A shelf in a benchtop chiller carries tank, pump and electrics, about 11 kg when full, above condenser and compressor. Origin: machine's middle, shelf's top face; x right, y rearward, mm.

- Corner posts: inner faces x ±105.7, 152 clear between the front pair. Rivets 3.2, 12 up, y -189, -177, 185.8, 197.8.
- Tank: M5 from below, x ±39, y -53 and 57. Its welded drain elbow, 16 thick, descends with it at (-56, -25) and reaches 78 rearward; lagged, it is 34 thick.
- Pump: M4, x -39 and -3, y 140 and 196.
- Electrical plate: M4 studs, (±64, -114).
- Suction pipe in 27.5 foam: (-82, 158), to be steadied.
- Preformed capillary, (90, 156), and mains wires enter from the rear. Clip-on trim guards the wires from the sheet's edge.
- Pressure switch's leads: grommet in an 8 hole, (-89, -140).
- Fascia's earth lead: M4 stud, (78, -160).
- Fascia's lower edge: 36 up, y -200. With the grille out, the electrical bay must stay shut.
- Fan shroud: 2.8 below the origin.
- Yearly: 1,000.

Eight rivets share the shelf's load: 11 × 9.81 / 8 = 13 N each. The harder task is letting pipes and wires through in the order in which they are fitted.

I laser-cut and fold the shelf from 1.52 mm galvanised steel. Its side flanges rise 20 mm, stiffen it, take the rivets and have slots for cable ties. The floor stays flat underneath, 1.3 mm above the fan shroud.

A front lip, 150 mm wide to fill the opening between the posts, rises 38 mm. It overlaps the fascia's edge by 2 mm and shuts the electrical bay when the grille is out.

The drain's hole is 34 mm for the lagging, with an 18 mm wide slot running rearward from it, so the tank goes in with its elbow already welded. The suction pipe's hole is 25 mm and grips the 27.5 mm foam. A way 30 mm wide is open at the rear edge for the wires. An 8 mm slot leads from it to the capillary's place, so that tube needn't be threaded through a hole.

The model, in CadQuery:

```python
"""Shelf."""

import cadquery as cq

PANEL_T = 1.21
FRAME_T = 1.52
BASE_T = 2.28
CLEAR_M5 = 5.5
STUD_D = 4
CLINCH_HOLE = 5.4
RIVET_HOLE = 3.3
WIDTH = 230
SIDE_X = WIDTH / 2 - 2
BASE_X = 109.5
REAR_Y = 210
POST_X, POST_FRONT, POST_REAR = BASE_X - BASE_T, -200, REAR_Y - PANEL_T
RIVET_STEPS = (11, 23)
RIVET_YS = [POST_FRONT + s for s in RIVET_STEPS] + [POST_REAR - s for s in RIVET_STEPS]
SHELF_Z, SHELF_X, SHELF_FRONT, SHELF_REAR = 260, POST_X - FRAME_T, -196, 205
SHELF_FLANGE = 20
SHELF_LIP_W = 150
SHELF_RIVET_Z = SHELF_Z + 12
WAY_X = 81
WAY_W = 30
WIRE_WAY_Y = 161
PIPE_WAY = 25
GROMMET_D = 8
FASCIA_FOOT = 296
TANK_Y = 2
PORT_X = 31
TANK_POST_X = 39
TANK_POST_Y = 55
TANK_POSTS = [(x, y) for x in (-TANK_POST_X, TANK_POST_X) for y in (-TANK_POST_Y, TANK_POST_Y)]
DRAIN_X = -56
DRAIN_Y = -25
STUB_L = 22
KNEE_TUBE = 15.875
KNEE_LEG = 56
HOSE_D = 18
SLEEVE_T = 9
DRIER_X = 90
CAPILLARY_Y = 156
ACCUMULATOR = (-82, 158)
PUMP_Y = 168
PUMP_FOOT_X = -52
PUMP_SCREW_X = 18
PUMP_SCREW_Y = 28
PUMP_SCREWS = [(PUMP_FOOT_X + x, y) for x in (-PUMP_SCREW_X, PUMP_SCREW_X) for y in (-PUMP_SCREW_Y, PUMP_SCREW_Y)]
PUMP_SEATS = [(PORT_X + x, PUMP_Y + y) for x, y in PUMP_SCREWS]
PLATE_Y = -102
PLATE_SCREW_X = 64
PLATE_SCREW_Y = -12
TIE_YS = (-80, -5, 70, 145)
TIE_Z = SHELF_Z + 16
CORNER_TIE = (-89, -104)
GROMMETS = [(DRIER_X, CAPILLARY_Y), (CORNER_TIE[0], -140)]  # for the capillary, and for the pressure switch's leads
SHELF_EARTH = (78, -160)


def pair(u, v=0):
    return [(-u, v), (u, v)]


def window(plane, at, w, h, r=0, reach=3):
    """Cutter for rectangular openings, reaching both ways from the plane."""
    cutter = cq.Workplane(plane).pushPoints(at).box(w, h, 2 * reach)
    return cutter.edges("|X" if plane == "YZ" else "|Z").fillet(r) if r else cutter


def holes(plane, at, d, reach=3):
    """Cutter for round holes, reaching both ways from the plane."""
    return cq.Workplane(plane).workplane(offset=-reach).pushPoints(at).circle(d / 2).extrude(2 * reach)


t = FRAME_T
depth = SHELF_REAR - SHELF_FRONT
lip_top = FASCIA_FOOT + 2 - SHELF_Z

# floor with a flange up each side
tray_inside = (
    cq.Workplane("XY", origin=(0, SHELF_FRONT, 0))
    .box(2 * (SHELF_X - t), depth, SHELF_FLANGE, centered=(True, False, False))
    .edges("|Y and <Z")
    .fillet(t)
)
tray = (
    cq.Workplane("XY", origin=(0, SHELF_FRONT, -t))
    .box(2 * SHELF_X, depth, SHELF_FLANGE + t, centered=(True, False, False))
    .edges("|Y and <Z")
    .fillet(2 * t)
    .cut(tray_inside)
    .cut(window("XY", [(0, SHELF_FRONT)], SHELF_LIP_W + 4, 10))
)

# shuts the electrical bay
lip_inside = (
    cq.Workplane("XY", origin=(0, SHELF_FRONT + t, 0))
    .box(SHELF_LIP_W, 10 - t, lip_top, centered=(True, False, False))
    .edges("|X and <Y and <Z")
    .fillet(t)
)
lip = (
    cq.Workplane("XY", origin=(0, SHELF_FRONT, -t))
    .box(SHELF_LIP_W, 10, lip_top + t, centered=(True, False, False))
    .edges("|X and <Y and <Z")
    .fillet(2 * t)
    .cut(lip_inside)
)

result = (
    tray.union(lip)
    .cut(window("XY", [(WAY_X, SHELF_REAR)], WAY_W, 2 * (SHELF_REAR - WIRE_WAY_Y), 2))  # way for the wires
    .cut(holes("XY", [ACCUMULATOR], PIPE_WAY))  # grips the suction line's sleeve, which steadies the accumulator
    .cut(holes("XY", GROMMETS, GROMMET_D))
    .cut(window("XY", [(DRIER_X, WIRE_WAY_Y)], GROMMET_D, 2 * (WIRE_WAY_Y - CAPILLARY_Y)))
    .cut(window("YZ", [(y, TIE_Z - SHELF_Z - 5) for y in TIE_YS], 6, 2.5, 1, SIDE_X))  # for cable ties
    .cut(holes("XY", [(x, TANK_Y + y) for x, y in TANK_POSTS], CLEAR_M5))
    .cut(holes("XY", [(DRAIN_X, DRAIN_Y)], round(KNEE_TUBE + 2 * SLEEVE_T)))
    .cut(window("XY", [(DRAIN_X, DRAIN_Y + (KNEE_LEG + STUB_L) / 2)], HOSE_D, KNEE_LEG + STUB_L + 4, 2))  # passes the drain's elbow
    .cut(holes("XY", PUMP_SEATS, CLINCH_HOLE))
    .cut(holes("XY", [*pair(PLATE_SCREW_X, PLATE_Y + PLATE_SCREW_Y), SHELF_EARTH], STUD_D))
    .cut(holes("YZ", [(y, SHELF_RIVET_Z - SHELF_Z) for y in RIVET_YS], RIVET_HOLE, SIDE_X))
)
```
